This rail is the lower edge of one side of a welded leg-support frame. Measured from its knee end, which takes an elbow's 17.8 mm square spigot 4 mm deep, it reaches to the face of a 22 mm square post with 4 mm rounded edges at 368 mm; a knee bar at 21 mm, a strut below at 140 mm and a web on the inner face are welded to it. A cylinder bracket hangs below on M5 screws at 20 and 55 mm, pulling with up to 130 N each; a side plate with M4 threads meets the inner face at 233 and 332 mm, its screws driven from outside; and a driver must pass through at 197, 215 and 353 mm to screws on the opposite side, all at mid-height. Ten a year.

I saw it from 22 mm square 6061-T6 tube with a 2 mm wall, which fits the spigot and welds to its neighbours.

The post has rounded edges, so a square cut would leave gaps at both sides. I notch the end to the post's section: the tube is 370.5 mm long, and its 2.5 mm lips reach into the rounds. Both ends are closed by welding, so a 3 mm vent lets the air out.

The bracket's M5 screws need more thread than 2 mm of wall gives. Two 7 mm holes, countersunk to 9 mm, take blind rivet nuts. For the side plate, the inner wall has 4.5 mm holes and the outer wall 8 mm ones, which pass the M4 heads. The three driver ways are 8 mm through both walls. Welding moves the frame, so everything but the vent is drilled afterwards in a jig.

The model, in build123d:

```python
"""Far lower rail."""

from build123d import *

CLEAR = {3: 3.4, 4: 4.5, 5: 5.5}
NUT_HOLE, NUT_HEAD_D = 7, 9  # M5 blind rivet nut, countersunk so that plates lie flat on the tube
ACCESS_D = 8  # lets a driver, and an M4 cap screw on it, through a tube's wall
TUBE, TUBE_R = 22, 4
TUBE_WALL = 2
HALF = TUBE / 2
CORNER_LEG = 15
COPE_LIP = 2.5  # depth of the notch in a tube that butts on another
VENT_D, VENT_AT = 3, 30  # lets the air out in welding
HINGE_U = 92
TOP_V = 37
LOW_V = -53
KNEE_U = -302
RAIL_U = KNEE_U + CORNER_LEG
LOW_RAIL_L = HINGE_U - HALF + COPE_LIP - RAIL_U
BRACKET_TABS = (-267, -232)
PIVOT_PLATE_SCREWS, SENSOR_PLATE_SCREWS = (-90, 66), (-54, 45)  # all four are driven through the far lower rail
GUARD_SCREWS = ((-24, TOP_V), (-72, LOW_V))
DOWN = (Align.CENTER, Align.CENTER, Align.MAX)
X, Y, Z = Vector(1, 0, 0), Vector(0, 1, 0), Vector(0, 0, 1)


def at(x, y, z, up=Z, along=None):
    """A place with its z along up and its x along along."""
    return Plane((x, y, z), x_dir=along or (Z if abs(up.X) > 0.9 else X), z_dir=up).location


def drilled(places, d, depth):
    """Holes that run down the z of each place."""
    with Locations(*places):
        Cylinder(d / 2, depth, align=DOWN, mode=Mode.SUBTRACT)


def countersunk(places, d):
    """Cones of 90 degrees, d across at each place."""
    with Locations(*places):
        Cone(0, d / 2, d / 2, align=DOWN, mode=Mode.SUBTRACT)


def vent(face=Z):
    return [(VENT_AT, face, VENT_D)]


def screwed_from_within(x, face):
    """An M4 screw's hole in one wall, and the way to its head through the other."""
    return [(x, face, CLEAR[4]), (x, -face, ACCESS_D)]


def driver_way(u):
    """Through a far rail, to a screw on the near side."""
    return [(u - RAIL_U, face, ACCESS_D) for face in (Y, -Y)]


def low_rail_holes(side):
    near = [(u - RAIL_U, Y, NUT_HOLE) for u in PIVOT_PLATE_SCREWS]
    far = [hole for u in (*PIVOT_PLATE_SCREWS, GUARD_SCREWS[1][0]) for hole in driver_way(u)] + [hole for u in SENSOR_PLATE_SCREWS for hole in screwed_from_within(u - RAIL_U, -Y)]
    return [(u - RAIL_U, -Z, NUT_HOLE) for u in BRACKET_TABS] + (far if side > 0 else near)


length = LOW_RAIL_L
holes = vent() + low_rail_holes(1)
coped = [1]

with BuildPart() as tube:
    with BuildSketch(Plane.YZ):
        RectangleRounded(TUBE, TUBE, TUBE_R)
        RectangleRounded(TUBE - 2 * TUBE_WALL, TUBE - 2 * TUBE_WALL, TUBE_R - TUBE_WALL, mode=Mode.SUBTRACT)
    extrude(amount=length)
    for x, face, d in holes:
        mouth = [at(*(x * X + HALF * face), face)]
        drilled(mouth, d, 2 * TUBE_WALL)
        if d == NUT_HOLE:
            countersunk(mouth, NUT_HEAD_D)
    for end in coped:
        with BuildSketch():
            with Locations((length / 2 + end * (length / 2 - COPE_LIP + HALF), 0)):
                RectangleRounded(TUBE, TUBE, TUBE_R)
        extrude(amount=TUBE, both=True, mode=Mode.SUBTRACT)

result = tube.part
```
